A 10.2 kg battery is lowered into a drone and must lock by itself, then release with one thumb. Please design the latch; one per aircraft, 500 a year.

It mounts on the front face of an upright plate behind the battery. That face is x = 0, with x positive to the rear, and the plate's top edge is z = 0. The plate has 4.5 mm holes on the middle line at z = -36 and -8.

When seated, the battery's back is at x = -2. A groove in it, 12 mm wide and 2.5 mm deep, runs from the battery's bottom up to z = 0 and leaves room for screw heads. A lug 17 mm wide stands out from it to x = 3.5. The lug's flat top is at z = 53.7; its underside slopes away from z = 40.7. The thumb reaches in through an opening in the battery 44 mm wide, from z = 63 to 88.

Behind the latch there is free space to x = 17. The battery may try to lift with its own weight, 100 N. Washing water and chemicals get in.

One leaf can be spring, hook and release together. I cut it from 0.8 mm hard 301 strip, 36 mm wide, and bend it once.

The leaf stands on the plate's face with two M4 button-head screws, whose 2.2 mm heads reach x = -3 in the battery's groove, and rises free above the top edge. The lug snaps into a 20 x 15 mm window, whose upper edge sits 0.3 mm over the lug's top. Lifting loads the two 8 mm strips beside the window in plain tension: 100 N over 12.8 mm² is 8 MPa.

To pass, the lug pushes the leaf back 4.3 mm. Over 54 mm of free length that takes about 24 N and gives some 340 MPa, which hard strip stands with a wide margin.

Above the window an 18 mm tab leans back 25 degrees. It guides the lug in on the way down. It also stands behind the battery's opening, where the thumb pushes it to let go. The thumb slides up over the tab as the battery lifts, and square corners or edges left as cut in hard 0.8 mm strip could cut it. So the two upper corners are rounded to 5 mm, and the edges are deburred and rounded to 0.2 mm, round the tab and on down the leaf's sides.

The model, in build123d:

```python
"""Battery latch. On the plate's front face, x = 0; the plate's top edge is at z = 496 here. The flared tab is lead-in and release."""

import math
from build123d import *

CLEAR = {3: 3.4, 4: 4.5, 5: 5.5, 6: 6.6, 8: 8.4}  # clearance holes
LATCH_T, LATCH_W, LATCH_R, LATCH_FOOT, LATCH_KNEE, LATCH_TAB, LATCH_FLARE = 0.8, 36, 4, 452, 557, 18, 25
LATCH_WINDOW = (-10, 10, 535, 550, 1)
LATCH_SCREWS = (460, 488)
LATCH_CORNER, LATCH_EDGE = 5, 0.2  # rounds on the tab, for the thumb that slides over it


def sin(degrees):
    return math.sin(math.radians(degrees))


def cos(degrees):
    return math.cos(math.radians(degrees))


def tan(degrees):
    return math.tan(math.radians(degrees))


def oblong(x0, x1, y0, y1, r=0):
    return [(x0, y0, r), (x1, y0, r), (x1, y1, r), (x0, y1, r)]


def outline(corners, plane=Plane.XY, z=0, inset=0):
    """A face through corners (x, y) or (x, y, radius), moved in by inset, z above the plane."""
    points = [Vector(c[0], c[1], z) for c in corners]
    turn = math.copysign(1, sum(a.cross(b).Z for a, b in zip(points, points[1:] + points[:1])))
    runs = []
    for k, p in enumerate(points):
        a, b = (p - points[k - 1]).normalized(), (points[(k + 1) % len(points)] - p).normalized()
        bend = math.atan2(a.cross(b).Z, a.dot(b))
        p = p + Vector(0, 0, turn).cross(a + b) * (inset / (1 + a.dot(b)))
        r = corners[k][2] if len(corners[k]) > 2 else 0
        r = r and max(r - inset * math.copysign(1, bend * turn), 0.3)
        reach = r * math.tan(abs(bend) / 2)
        runs.append((p - a * reach, p + (b - a).normalized() * (r / math.cos(bend / 2) - r), p + b * reach) if reach > 1e-6 else (p,))
    edges = []
    for run, after in zip(runs, runs[1:] + runs[:1]):
        edges += [Edge.make_three_point_arc(*run)] if len(run) == 3 else []
        edges += [Edge.make_line(run[-1], after[0])] if (run[-1] - after[0]).length > 1e-5 else []
    return plane * Face(Wire(edges))


def slab(corners, z0, z1, plane=Plane.XY):
    return Solid.extrude(outline(corners, plane, z0), plane.z_dir * (z1 - z0))


def rod(a, b, d, end_d=None):
    """A cylinder or cone from a to b."""
    a, b = Vector(a), Vector(b)
    plane = Plane(a, z_dir=b - a)
    return Solid.make_cone(d / 2, end_d / 2, (b - a).length, plane) if end_d else Solid.make_cylinder(d / 2, (b - a).length, plane)


SIDE = Plane((0, 0, 0), (1, 0, 0), (0, -1, 0))  # sketches in (x, z); heights run toward -y
END = Plane((0, 0, 0), (0, 1, 0), (1, 0, 0))  # sketches in (y, z); heights run along x

centre, along, across = Vector(LATCH_R, LATCH_KNEE), Vector(sin(LATCH_FLARE), cos(LATCH_FLARE)), Vector(-cos(LATCH_FLARE), sin(LATCH_FLARE))
corner = lambda r: (LATCH_R - r, LATCH_KNEE + r * tan(LATCH_FLARE / 2), r)
tip = lambda r: tuple(centre + across * r + along * LATCH_TAB)[:2]
with BuildPart() as latch:
    add(slab([(0, LATCH_FOOT), corner(LATCH_R), tip(LATCH_R), tip(LATCH_R + LATCH_T), corner(LATCH_R + LATCH_T), (-LATCH_T, LATCH_FOOT)], -LATCH_W / 2, LATCH_W / 2, SIDE))
    add([slab(oblong(*LATCH_WINDOW), -2, 1, END)] + [rod((-2, 0, z), (1, 0, z), CLEAR[4]) for z in LATCH_SCREWS], mode=Mode.SUBTRACT)
    fillet(latch.faces().sort_by(Axis.Z)[-1].edges().filter_by(lambda e: e.length < 1), LATCH_CORNER)
    fillet(latch.faces().sort_by(Axis.Z)[-1].edges().filter_by(Axis.Y), LATCH_EDGE)  # runs on round the corners and down the leaf's sides

result = latch.part
```
